A microscope is focused finely with either hand, from a knob on each side. One shaft joins both knobs and drives the gears on the left. Positions in mm from the stand's mid-plane, alike on both sides unless stated.

- Bushes: 58 to 62 and 83 to 87 out, bored 2.55. Pressing in closes the inner pair by up to 0.03.
- Between the inner bushes the shaft runs free in a 3 mm bore.
- Pinion, left only: 72.8 to 76.8 out, bored 2.45, pressed on.
- Knob inserts: from 87.5 to 100.5, bored 2.5, each with an M2 set screw at 95.5. The knobs are closed at 107.5.
- The shaft is fitted from the left through the inner bushes; the outer ones then slide over its ends. It must come out again.
- Turning takes 14 N mm at most. One scale division is 3.6 degrees.
- Students may push a knob sideways with 20 N, up to 23 beyond the outer bush.
- 4,000 a year; 5 to 40 °C.

The bores allow hardly more than 2.5 mm, so the shaft has to be stiff and hard at that size. A sideways push gives 20 x 23 = 460 N mm, or 460/1.48 = 311 MPa in a 2.47 mm rod. Soft stainless steel could bend for good. Type 420 hardened to 48 HRC has ample reserve and also resists wear in the bushes.

Twist matters for the right hand, about 170 mm from the pinion. At 14 N mm it is 14 x 170/(80,000 x 3.65) = 0.008 rad, or 0.5 degrees, a seventh of a division.

One diameter over the full 200 mm lets the shaft slide through every bush, and it can be ground in one pass after sawing and hardening. The bushes keep 0.05 to 0.08 mm of play.

Each end has a flat 8 mm long and 0.34 mm deep for the knob's set screw. It stops the knob from slipping and keeps the screw's burr below the round, so the shaft can still be withdrawn.

The model, in build123d:

```python
"""Fine shaft."""

from math import radians, tan
from build123d import *

FINE_BORE = 2.5
CUT = Mode.SUBTRACT
UP = (0, 0, 1)
DOWN = (0, 0, -1)


def slope(angle):
    return tan(radians(angle))


def facing(at, way):
    return Location(Plane(at, z_dir=way))


def disc(d, z0, z1, at=(0, 0), draft=0, mode=Mode.ADD, on=Location()):
    """A round boss or hole, d across at z0 and narrowing by the draft toward z1."""
    plane, h = Plane(on * facing((*at, z0), UP if z1 > z0 else DOWN)), abs(z1 - z0)
    add(Solid.make_cone(d / 2, d / 2 - h * slope(draft), h, plane) if draft else Solid.make_cylinder(d / 2, h, plane), mode=mode)


def pad(sketch, z0, z1, draft=0, mode=Mode.ADD, on=Plane.XY):
    """A sketch extruded from z0 to z1, narrowing by the draft."""
    face = (on.offset(z0) * sketch).face()
    way = on.z_dir * (z1 - z0)
    extrude(face if face.normal_at().dot(way) > 0 else -face, way.length, taper=draft, mode=mode)


def outline(*corners):
    """A polygon; a third number rounds its corner."""
    with BuildSketch() as sketch:
        Polygon(*[c[:2] for c in corners], align=None)
        for x, y, r in (c for c in corners if len(c) == 3 and c[2]):
            fillet(sketch.vertices().sort_by_distance((x, y, 0))[0], r)
    return sketch.sketch


def slab(x0, x1, y0, y1, z0, z1, r=0, draft=0, mode=Mode.ADD, on=Plane.XY):
    pad(outline((x0, y0, r), (x1, y0, r), (x1, y1, r), (x0, y1, r)), z0, z1, draft, mode, on)


FINE_SHAFT = (FINE_BORE - 0.03, -100, 100)
FINE_FLAT = 0.9
FINE_FLATS = [(-101, -92), (92, 101)]

with BuildPart() as shaft:
    disc(*FINE_SHAFT)
    for ends in FINE_FLATS:
        slab(-2, 2, FINE_FLAT, 2, *ends, mode=CUT)

result = shaft.part
```
